Background: an energy chain brings air tubes and a sensor lead to the fast-moving stage of a robot's sprue arm. This bracket holds the chain's moving end on the stage.

Datum: x forward from the kick rails' seat, y outward from the arm's datum line, z up from the traverse beam's underside, arm raised.
- Stage: flat side at y 53, x 90.5 to 108, with M4 threads at x 100, z 655 and 708. The lines enter it through a slot at x 98 to 104.5, z 594 to 640.
- Chain: 36 mm wide, centred on y 92.5, front face at x 110. Its end link covers z 660 to 692, with two M4 screws at z 680, 18 mm apart. The lines leave it downward and need strain relief before the slot.
- A cover passes with its front at x 87, from y 65 outward.
- The guide blocks on which the stage slides fill x 76 to 88, y 23 to 55. As the stage goes down they pass along it, up to about z 660 on the raised stage.
- Load: about 0.4 kg of chain and lines at 30 m/s², with weight 16 N vertically.
- 300 a year, as light as practical.

The chain's front face and the stage's side stand at right angles, so one bend joins them. The bracket is 2 mm 5052-H32 sheet, laser-cut, bent and powder-coated. It weighs about a third of the same part in steel, which counts on the arm's fastest link.

The face lies upright in front of the chain, so the 16 N acts in the plane of the sheet, where it is stiff. Over the 39.5 mm from stage to chain that is 0.63 N m, and the two fixing screws, 53 mm apart, take 12 N each.

The flange starts at x 90. To clear the passing cover, x 88 would do. But the guide blocks' front face is at x 88 too, and they reach out to y 55, across the flange's whole thickness: a flange from x 88 would have no gap, and its coated edge would scrape them near the bottom of the stroke. From x 90 the flange has 2 mm of clearance, and keeps a 6 mm rim behind the windows. It has a window over the stage's slot, so the lines go straight in, and a second window below that.

Four 3 mm holes between the chain's end and the slot take cable ties. The lower outer corner is cut off at a slant, since nothing is fastened there.

The model, in FreeCAD:

```python
"""Runner chain wing."""

import math
import FreeCAD as App
import Part
from FreeCAD import Vector

X, Y, Z = Vector(1, 0, 0), Vector(0, 1, 0), Vector(0, 0, 1)
M4_CLEAR = 4.5
THICK = 2
GUIDE_HEIGHT = 16
MOUNT_T = 15
ARM_WIDTH, ARM_WING, ARM_WING_Z = 30, 111, (583, 622, 722)
ARM_TRAVEL = 380
INNER = 23
PLATE_X0 = GUIDE_HEIGHT
PLATE_X1 = PLATE_X0 + MOUNT_T
CHANNEL_H = 3
STAGE_X0 = PLATE_X1 - CHANNEL_H + GUIDE_HEIGHT
STAGE_D = 32
STAGE_X1 = STAGE_X0 + STAGE_D
SLIDE_X0 = STAGE_X1 + GUIDE_HEIGHT
LUG_SCREW_X = 100
WING_X = 112
WING_SCREW_ZS = (655, 708)
WING_WINDOW = (552, 584)
INLET_ZS = (594, 640)
CHAIN_HOLE = 20
CHAIN_W, CHAIN_MOVING, CHAIN_FIXED = 36, 120, ARM_TRAVEL + 40
LIFT_CHAIN_V, LIFT_CHAIN_Z0 = 92.5, 360


def holes(points, way, d, depth):
    """Cylinders that start at the points and run along way."""
    return [Part.makeCylinder(d / 2, depth, p, way) for p in points]


def window(x0, x1, y, z0, z1, radius):
    """A cutter through the flange, with rounded corners."""
    box = Part.makeBox(x1 - x0, THICK, z1 - z0, Vector(x0, y, z0))
    return box.makeFillet(radius, [e for e in box.Edges if e.BoundBox.YLength > THICK / 2])


def bend(x, y, z0, z1):
    """The quarter bend between wing and flange, inner radius THICK; x and y are the outer faces."""
    inner, outer = THICK, 2 * THICK
    cx, cy = x - outer, y + outer
    c = math.sqrt(0.5)

    def at(r, u, v):
        return Vector(cx + r * u, cy - r * v, z0)

    rim = [Part.Arc(at(outer, 1, 0), at(outer, c, c), at(outer, 0, 1)).toShape(),
           Part.LineSegment(at(outer, 0, 1), at(inner, 0, 1)).toShape(),
           Part.Arc(at(inner, 0, 1), at(inner, c, c), at(inner, 1, 0)).toShape(),
           Part.LineSegment(at(inner, 1, 0), at(outer, 1, 0)).toShape()]
    return Part.Face(Part.Wire(rim)).extrude(Z * (z1 - z0))


v0, v1, (z0, z1, z2) = INNER + ARM_WIDTH, ARM_WING, ARM_WING_Z
x0 = SLIDE_X0 - 2  # the runner's flange starts 2 in front of the passing guide blocks
trim = 2 * THICK

corners = [(v0 + trim, z0), (v1 - (z1 - z0) * 0.75, z0), (v1, z1), (v1, z2 - 4), (v1 - 4, z2), (v0 + trim, z2)]
wing = Part.Face(Part.makePolygon([Vector(WING_X, v, z) for v, z in corners + corners[:1]])).extrude(X * -THICK)
flange_z = WING_WINDOW[0] - 14
flange = Part.makeBox(WING_X - trim - x0, THICK, z2 - flange_z, Vector(x0, v0, flange_z))
part = wing.multiFuse([bend(WING_X, v0, z0, z2), flange]).removeSplitter()

cuts = holes([Vector(LUG_SCREW_X, v0, z) for z in WING_SCREW_ZS], Y, M4_CLEAR, THICK)
cuts += [window(x0 + 6, WING_X - 8, v0, a, b, 2) for a, b in (WING_WINDOW, INLET_ZS)]
# The two screws of the lift chain's moving end
chain_z = LIFT_CHAIN_Z0 + CHAIN_FIXED + CHAIN_HOLE - CHAIN_MOVING
cuts += holes([Vector(WING_X - THICK, LIFT_CHAIN_V + side * CHAIN_W / 4, chain_z) for side in (-1, 1)], X, M4_CLEAR, THICK)
cuts += holes([Vector(WING_X, v0 + 22 + 13 * i, z0 + 26 + 24 * j) for i in range(2) for j in range(2)], X * -1, 3, THICK)  # for cable ties

result = part.cut(cuts).removeSplitter()
Part.show(result)
```
